This shaft turns a sewer camera endlessly about the pipe's axis. With z forward from the rear face of its 20 × 37 × 9 mm ball bearing, a 25 × 40 × 7 mm twin-lip seal sits at z 12 to 19, and a needle bearing, 10 mm inside, at −24.5 to −14.5. The camera's fork meets it at z 23 with a 10 mm pilot bore and four M3 threads on a 36 mm circle. Between z −4.5 and −13.3 sits a slip clutch: a 12 mm bore gear, a disc spring that needs a shoulder in front, and plates keyed by flats 10.5 mm apart, held by a circlip. A slip ring's 5 mm rotor enters from the rear as far as −15.5; wires and air must reach the fork past the clutch, the air from the room behind the ball bearing. The nose may be pushed sideways with 160 N at z 123. 5 rpm, water outside, 200 a year.

Seal lips and needles both run straight on the shaft, so it is turned from 420, hardened up to the flange, and its tracks are ground in one holding. A cone from 22.6 to 25 mm leads the lips onto their track.

The side push bends the shaft with 160 N × 118.5 mm = 19 N·m at the ball bearing. The needle bearing, 24 mm behind, answers with 790 N. The weakest section is the front end of the clutch's flats: 11.5 N·m over about 150 mm³ is 76 MPa, which hardened 420 bears easily.

A 20 mm collar behind the ball bearing has the circlip groove that holds the bearing, and its rear face backs the disc spring. A 5.3 mm bore runs right through for rotor and wires. A 1.5 mm cross hole in the collar lets air into it ahead of the rotor. The 46 mm flange is countersunk from behind, since the seal leaves only 1 mm there.

The model, in build123d:

```python
"""Roll shaft."""

import math
from functools import cache
from build123d import *

CLEARANCE = {2: 2.4, 2.5: 2.9, 3: 3.4, 4: 4.5, 5: 5.5, 6: 6.6, 8: 9}  # ISO 273 medium
SUNK_HEAD = 2.24  # ISO 10642, in diameters
CIRCLIP = {10: (9.6, 1.8, 3.3, 1), 12: (11.5, 1.8, 3.3, 1), 20: (19, 2.6, 4, 1.2)}  # DIN 471: groove, ring's width, lugs, thickness
CIRCLIP_T, CIRCLIP_PLAY, CIRCLIP_LAND = CIRCLIP[12][3], 0.1, 0.8
BEARINGS = {6000: (10, 26, 8), 6004: (20, 42, 12), 6800: (10, 19, 5), 6902: (15, 28, 7), 6904: (20, 37, 9)}
SEAL_CONES = {20: (18, 2.2), 25: (22.6, 2.6)}  # DIN 3760 lead-in of a shaft: its small end and its length
LEAD = 0.3  # lead-in of bores and shaft ends
SLIP = 0.02  # off a shaft that slides into its hub
TIGHT = 0.01  # on a ground journal, m5
PILOT_PLAY = 0.06  # off a locating spigot
CARRIER_Y = 76
CARRIER_L = 82
FINE_W = 4
FRICTION_SEAT = 12
FRICTION_FLATS = 10.5
FRICTION_WASHER_T = 0.8
SPRING_ROOM = 1
INDEX_DISC_T = 2
ROLL_TRACK = 25
ROLL_BORE = 5.3
ROLL_BEARING_Y = 139
ROLL_COLLAR = 4.5
ROLL_TAIL = 10
ROLL_VENT, ROLL_VENT_AT = 1.5, -2.9
ROLL_GEAR_Y = ROLL_BEARING_Y - ROLL_COLLAR - SPRING_ROOM - FRICTION_WASHER_T - FINE_W
ROLL_CLIP_Y = ROLL_GEAR_Y - INDEX_DISC_T - CIRCLIP_T
ROLL_FLANGE, ROLL_FLANGE_T, ROLL_PCD, ROLL_PILOT, ROLL_PILOT_L, ROLL_GAP = 46, 3, 36, 10, 2, 1
ROLL_PLATE_T = 10
X = Vector(1, 0, 0)
Z = Vector(0, 0, 1)


def polar(radius, angle, centre=(0, 0)):
    return centre[0] + radius * math.cos(math.radians(angle)), centre[1] + radius * math.sin(math.radians(angle))


def bolt_circle(diameter, count, start=45, centre=(0, 0)):
    return [polar(diameter / 2, start + 360 * k / count, centre) for k in range(count)]


def under_face(z):
    """Looks along -z; its own y runs along -y."""
    return Plane((0, 0, z), x_dir=X, z_dir=-Z)


def on(plane, points=((0, 0),)):
    """Places on a face, by the piece's two other coordinates, each looking out of the face."""
    flip = 1 if plane.y_dir.dot(Vector(1, 1, 1)) > 0 else -1
    return [plane.location * Pos(u, flip * v) for u, v in points]


def half_section(*points):
    """A face in the XZ plane through (radius, z) corners; a third number chamfers the corner, or rounds it if negative."""
    path, edges = [Vector(p[0], 0, p[1]) for p in points], []
    ends = []
    for k, (here, point) in enumerate(zip(path, points)):
        size = point[2] if len(point) > 2 else 0
        back, ahead = (path[k - 1] - here).normalized(), (path[(k + 1) % len(path)] - here).normalized()
        half = math.radians(back.get_angle(ahead)) / 2
        leg = size if size >= 0 else -size / math.tan(half)
        ends.append((here + back * leg, here + ahead * leg))
        if size > 0:
            edges.append(Edge.make_line(*ends[-1]))
        elif size < 0:
            crown = here + (back + ahead).normalized() * (-size / math.sin(half) + size)
            edges.append(Edge.make_three_point_arc(ends[-1][0], crown, ends[-1][1]))
    edges += [Edge.make_line(ends[k - 1][1], ends[k][0]) for k in range(len(ends))]
    return Face(Wire.combine(edges)[0])


def hole(places, *steps):
    """Cuts a round hole at each place, through (diameter, depth) corners from its mouth down."""
    outline = [(0, 0), *((d / 2, -depth) for d, depth in steps)]
    tool = Solid.revolve(half_section(*outline, *([(0, outline[-1][1])] if outline[-1][0] else [])), 360, Axis.Z)
    add([at * tool for at in places], mode=Mode.SUBTRACT)


def drilled(places, d, depth):
    hole(places, (d, 0), (d, depth))


def countersunk(places, m, depth):
    hole(places, (SUNK_HEAD * m, 0), (CLEARANCE[m], (SUNK_HEAD * m - CLEARANCE[m]) / 2), (CLEARANCE[m], depth))


def round_rect(width, height, radius, x=0, y=0, grow=0):
    with BuildSketch() as outline:
        with Locations((x, y)):
            if min(width, height) > 2 * radius:
                RectangleRounded(width + 2 * grow, height + 2 * grow, radius + grow)
            elif width > height:
                SlotOverall(width + 2 * grow, height + 2 * grow)
            else:
                Circle(radius + grow)
    return outline.sketch


def pocket(places, outline, depth):
    for at in places:
        extrude(at * outline, amount=depth, dir=-Plane(at).z_dir, mode=Mode.SUBTRACT)


def on_shaft(d, z):
    return Plane((d / 2, 0, z), x_dir=Z, z_dir=X).location


def clutch_flats(start, end):
    pocket(on(under_face(start), [(0, k * (FRICTION_FLATS + FRICTION_SEAT) / 2) for k in (-1, 1)]), round_rect(FRICTION_SEAT, FRICTION_SEAT, 1), end - start)


def circlip_groove(d, z, way):
    """Corners of the groove that has one wall at z, from low z to high; way is the side that it lies on."""
    low, high = sorted((z, z + way * (CIRCLIP[d][3] + CIRCLIP_PLAY)))
    return [((d - SLIP) / 2, low), (CIRCLIP[d][0] / 2, low), (CIRCLIP[d][0] / 2, high), ((d - SLIP) / 2, high)]


ROLL_CLIP_AT = ROLL_CLIP_Y - ROLL_BEARING_Y
ROLL_FLATS = (ROLL_CLIP_AT - CIRCLIP_LAND, -ROLL_COLLAR - SPRING_ROOM / 2)
ROLL_FLANGE_AT = CARRIER_Y + CARRIER_L + ROLL_GAP - ROLL_BEARING_Y


@cache
def make_roll_shaft():
    """z runs forward from the ball bearing's rear face. It is hardened for its seal and its needles, which at 54 HRC keep 70% of their rating and carry 40 N as the camera turns, 790 N under the side push; a cone leads the lips onto their track."""
    (bore, _, width), (cone, cone_l) = BEARINGS[6904], SEAL_CONES[ROLL_TRACK]
    seat_r, tail, journal, pilot = (FRICTION_SEAT - SLIP) / 2, ROLL_TAIL / 2, (bore + TIGHT) / 2, (ROLL_PILOT - PILOT_PLAY) / 2
    step, face = ROLL_FLATS[0], ROLL_FLANGE_AT + ROLL_FLANGE_T
    rear = [(ROLL_BORE / 2, step - ROLL_PLATE_T), (tail, step - ROLL_PLATE_T, LEAD), (tail, step), (seat_r, step, 0.2), *circlip_groove(FRICTION_SEAT, ROLL_CLIP_AT, 1)]
    groove = circlip_groove(bore, 0, -1)[1:3]
    collar = [(seat_r, -ROLL_COLLAR), (journal, -ROLL_COLLAR, LEAD), (journal, groove[0][1]), *groove, (journal, 0), (journal, width)]
    track = [(cone / 2, width), (ROLL_TRACK / 2, width + cone_l), (ROLL_TRACK / 2, ROLL_FLANGE_AT), (ROLL_FLANGE / 2, ROLL_FLANGE_AT, LEAD), (ROLL_FLANGE / 2, face, LEAD)]
    with BuildPart() as shaft:
        revolve(half_section(*rear, *collar, *track, (pilot, face), (pilot, face + ROLL_PILOT_L, LEAD), (ROLL_BORE / 2, face + ROLL_PILOT_L)), Axis.Z)
        clutch_flats(*ROLL_FLATS)
        drilled([on_shaft(bore, ROLL_VENT_AT)], ROLL_VENT, bore / 2)
        countersunk(on(under_face(ROLL_FLANGE_AT), bolt_circle(ROLL_PCD, 4)), 3, ROLL_FLANGE_T)
    return shaft.part


result = make_roll_shaft()
```
